Job: ground the panel and a plug-in module to the front edge of a sheet-metal cage, above and below each port. 800,000 are needed a year.

- The cage wall is 0.25 mm thick and the port 18.75 mm wide. Distances run back from the wall's front edge.
- Outside: a panel 1.6 mm thick, 2.9 to 4.5 mm back. Its cut-out edge lies 0.375 mm off the wall's face.
- Inside: a module passes at 0.2 mm from the wall when centred, and can press right up to it.
- The wall has six slots, 1.0 mm wide at 2.95 mm pitch, from 7.9 to 9.6 mm back. Moving ends may enter them.
- No gap between neighbouring contacts may exceed 4 mm.
- The part must spring back after every module swap and stay on the wall for life.

The contact has to go flat against the wall and recover, which calls for a very thin spring: phosphor bronze, 0.05 thick, stamped, formed and nickel plated.

It folds round the front edge and carries six fingers on each leaf. The gaps between fingers are 0.25.

Outside, each finger arches to a crown 0.69 above the wall, about 4.1 back, inside the panel's thickness. The cut-out presses it down by 0.31, and its curled tip slides on the wall.

Inside, the crown stands 0.5 high. The finger leaves its land on a radius of 5 instead of a kink. Pressed flat, it rolls on to the wall at Et/2R = 110,000 x 0.05 / 10.05 = 547 MPa, under the strip's yield of about 700. Its tail narrows to 0.7 and dips into the slot, where a last bend turns it a further 14° down, with 0.3 of strip beyond. Pressed flat, the finger loses the 14° slope that takes the tail down, and the tail lies level. An end of 0.4 bent 14° up, to lie level in the slot while the finger is free, would then stand 0.11 up against the module, which could catch it on the way out. Bent down, the tip stays 0.04 below the wall's face; free, it stands 0.17 out on the wall's far side, 0.08 clear of the circuit board under the cage.

Flat lands 1.3 long grip the edge. For that the fold is formed 2° further closed than it sits: leaves formed 0.25 apart, just the wall's thickness, wouldn't grip. The model shows the fold as it sits on the wall. Holes of 0.7 in the inner leaf give rims for spot welds.

The part in FreeCAD (millimetres):

```python
"""Port spring."""

import math

import FreeCAD as App
import Part
from FreeCAD import Vector

T = 0.25
PORT_H = 8.9
NOSE = 10.1
FOIL, FOLD_R, LAND, FINGER_GAP, WELD_D = 0.05, 0.1, 1.3, 0.25, 0.7
PORT_FINGERS = (6, 2.95)
OUTER_ARCH = [(LAND, 23, 0.5), (0.3, -46, 6), (0.3, 45, 0.5), (0.3, 0, 0)]
# the last bend turns the tail down, so that its tip stays in the slot when a module presses the finger flat
INNER_ARCH = [(LAND, 14, 5), (0.1, -28, 9.5), (1.7, -14, 0.5), (0.3, 0, 0)]
TAIL_Y = 7.9
TAIL_W = 0.7


def frame(origin, along, toward):
    """The plane of a strip that runs along one way and bends toward another."""
    return App.Placement(origin, App.Rotation(along, toward, along.cross(toward), "XYZ"))


def ahead(at, length, turn=0):
    """The place and heading at the end of a chord, after a turn in degrees."""
    x, y, way = at
    heading = math.radians(way + turn / 2)
    return x + length * math.cos(heading), y + length * math.sin(heading), way + turn


def bend(at, radius, angle):
    """The place and heading at the end of an arc."""
    return ahead(at, 2 * radius * math.sin(math.radians(abs(angle) / 2)), angle)


def beside(at, distance):
    """The point at a distance to the left of a place on the middle line."""
    x, y, way = at
    return Vector(
        x - distance * math.sin(math.radians(way)), y + distance * math.cos(math.radians(way)), 0
    )


def edge(start, middle, end, distance):
    """The edge at a distance to the left of a leg of the middle line."""
    if middle:
        points = [beside(at, distance) for at in (start, middle, end)]
        return Part.Arc(*points).toShape()
    return Part.LineSegment(beside(start, distance), beside(end, distance)).toShape()


def strip(plane, steps, width, t=T):
    """A bent strip, from its middle line: along the plane's x, bending toward its y."""
    at, legs = (0, 0, 0), []  # legs: start, middle (of an arc only), end
    for flat, angle, radius in steps:
        if flat:
            end = ahead(at, flat)
            legs.append((at, None, end))
            at = end
        if angle:
            middle, end = bend(at, radius + t / 2, angle / 2), bend(at, radius + t / 2, angle)
            legs.append((at, middle, end))
            at = end

    # out along one face of the strip, back along the other
    outline = [edge(start, middle, end, -t / 2) for start, middle, end in legs]
    outline.append(Part.LineSegment(beside(at, -t / 2), beside(at, t / 2)).toShape())
    outline += [edge(end, middle, start, t / 2) for start, middle, end in reversed(legs)]
    outline.append(Part.LineSegment(Vector(0, t / 2, 0), Vector(0, -t / 2, 0)).toShape())

    face = Part.Face(Part.Wire(outline))
    face.translate(Vector(0, 0, -width / 2))
    solid = face.extrude(Vector(0, 0, width))
    solid.Placement = plane
    return solid


def finger_places(count, pitch):
    return [(i - (count - 1) / 2) * pitch for i in range(count)]


places, pitch = finger_places(*PORT_FINGERS), PORT_FINGERS[1]
width, skin = len(places) * pitch - FINGER_GAP, (T + FOIL) / 2

# the fold as it sits on the wall; it is formed 2 degrees further closed, to grip
foil = strip(
    frame(Vector(0, 0, skin), Vector(0, -1, 0), Vector(0, 0, -1)),
    [(0, 90, FOLD_R), (T - 2 * FOLD_R, 90, FOLD_R)],
    width,
    FOIL,
)
for side, arch in ((1, OUTER_ARCH), (-1, INNER_ARCH)):
    plane = frame(Vector(0, 0, side * skin), Vector(0, 1, 0), Vector(0, 0, side))
    foil = foil.fuse(strip(plane, arch, width, FOIL))

# gaps between the fingers
gaps = [
    Part.makeBox(
        FINGER_GAP,
        NOSE - (LAND - FOLD_R),
        2 * PORT_H,
        Vector(x - pitch / 2 - FINGER_GAP / 2, LAND - FOLD_R, -PORT_H),
    )
    for x in places[1:]
]
foil = foil.cut(gaps)

# tails of the inner fingers
tails = [
    Part.makeBox(TAIL_W, NOSE - TAIL_Y, 2 * PORT_H, Vector(x - TAIL_W / 2, TAIL_Y, -PORT_H))
    for x in places
]
waste = Part.makeBox(2 * width, NOSE - TAIL_Y, 2 * PORT_H, Vector(-width, TAIL_Y, -PORT_H))
foil = foil.cut(waste.cut(tails))

# holes in the inner leaf, at whose rims it is welded
holes = [
    Part.makeCylinder(WELD_D / 2, PORT_H, Vector(x, LAND / 2, -PORT_H))
    for x in places
]
foil = foil.cut(holes)

result = foil.removeSplitter()
Part.show(result)
```
